- A flap that closes a lock's key slot from behind when the key is out.
- Datum: the axis of its hinge pin, 1 mm in diameter, parallel to the slot.
- The slot is 8.2 x 2.6 mm. Its centreline is 2.3 mm to one side of the pin, and the underside of the cap it is cut in is 1.0 mm above the pin.
- The key, 2 mm thick, pushes the flap down through 90 degrees and must then pass freely.
- Room: 9.4 mm along the pin, 4.25 mm out from it, 4.1 mm below it.
- A torsion spring, 1.6 mm outside and 2.7 mm long, sits on the middle of the pin and lifts the flap.
- Wet and dusty; 100,000 a year.

With 0.5 mm between pin and cap, the hinge has to be rolled from the flap itself. The sheet is 0.3 mm stainless 304, which stands the wet, and a progressive die notches, curls and parts it.

The flap is 9 mm long and reaches 3.9 mm from the pin. It covers the slot by 0.4 mm at each end and 0.3 mm at the far edge, and still swings down within the 4.1 mm of depth.

The curl wraps 270 degrees round the pin at 0.55 mm inside radius. Its top lies 0.15 mm under the cap, so the flap tilts about 2 degrees and only its free edge touches. Pushed down, it hangs 0.85 mm from the pin at most, and the key's near face passes at 1.3 mm.

A 3.8 mm gap in the middle makes room for the spring and leaves two knuckles of 2.6 mm.

The part in CadQuery (millimetres):

```python
"""Shutter. A flap on two curled knuckles"""

import math

import cadquery as cq

SHUTTER_T, SHUTTER_L, FLAP = 0.3, 9, 3.9
KNUCKLE_GAP = 3.8
KNUCKLE_ROOT = -0.9
CURL = 270
CURL_R = 0.55

r = CURL_R + SHUTTER_T


def on_curl(radius, turn):
    """Point on the curl, turned clockwise from its top"""
    a = math.radians(turn)
    return (radius * math.sin(a), radius * math.cos(a))


result = (
    cq.Workplane("YZ")
    .moveTo(-FLAP, r)
    .lineTo(0, r)
    .threePointArc(on_curl(r, CURL / 2), on_curl(r, CURL))
    .lineTo(*on_curl(CURL_R, CURL))
    .threePointArc(on_curl(CURL_R, CURL / 2), (0, CURL_R))
    .lineTo(-FLAP, CURL_R)
    .close()
    .extrude(SHUTTER_L / 2, both=True)
    .cut(cq.Workplane("XY").box(KNUCKLE_GAP, 2, 3).translate((0, KNUCKLE_ROOT + 1, 0)))
)
```
